1,600,000 a year, eight per aircraft: plain bearings for the rotor shafts of a toy quadcopter.

Each goes into a plastic tube from its end. The seat is 2.375 mm in diameter and 2.2 mm deep, measured from the tube's end face, and narrows to 2.1 beyond that. The shaft is 1.5 mm, hardened and ground, turning at up to 12,000 rpm. The gear puts about 1.5 N sideways on the more loaded bearing; a child's push on the propeller briefly puts 23 N there.

The bearing also takes axial load on its outer face: a plastic gear hub or a nylon washer, both 3.2 mm across, runs there, and a hand fitting or removing the propeller presses with 30 N. That face must stand 0.4 mm above the tube's end. Grease is packed between the two bearings of a shaft at assembly and is never renewed.

A flanged brass bush does both jobs. The shank guides the shaft, and the flange, 3.2 mm across and 0.4 mm thick, matches the parts that run on it. It spreads the 30 N over the tube's end, so the bush cannot be driven deeper.

The bore is 1.55 mm, which leaves 0.05 mm for grease. It is 2.4 mm long, so 1.5 N gives 1.5 / (1.5 × 2.4) = 0.42 MPa, and the 23 N push 6.4. The surface speed is π × 1.5 × 200 = 0.94 m/s. Greased brass on hardened steel takes that.

The shank is 2.4 mm, a light press of 0.025 mm in the plastic. At 2 mm long it stops short of the seat's shoulder, so the flange always lands first. A 0.15 mm chamfer leads it in.

Such a quantity pays for heading tools. Cold heading forms flange and bore from wire with little scrap, and C260 brass is ductile enough for it.

The model, in build123d:

```python
"""Bush."""

from build123d import *

SHAFT_D = 1.5
SHAFT_PLAY = 0.05
BUSH_D, BUSH_L, BUSH_FLANGE_D, BUSH_FLANGE_H = 2.4, 2, 3.2, 0.4
ON_BASE = (Align.CENTER, Align.CENTER, Align.MIN)
UNDER_TOP = (Align.CENTER, Align.CENTER, Align.MAX)

with BuildPart() as bush:
    Cylinder(BUSH_D / 2, BUSH_L, align=UNDER_TOP)
    chamfer(bush.edges().group_by(Axis.Z)[0], 0.15)
    Cylinder(BUSH_FLANGE_D / 2, BUSH_FLANGE_H, align=ON_BASE)
    Hole((SHAFT_D + SHAFT_PLAY) / 2)

result = bush.part
```
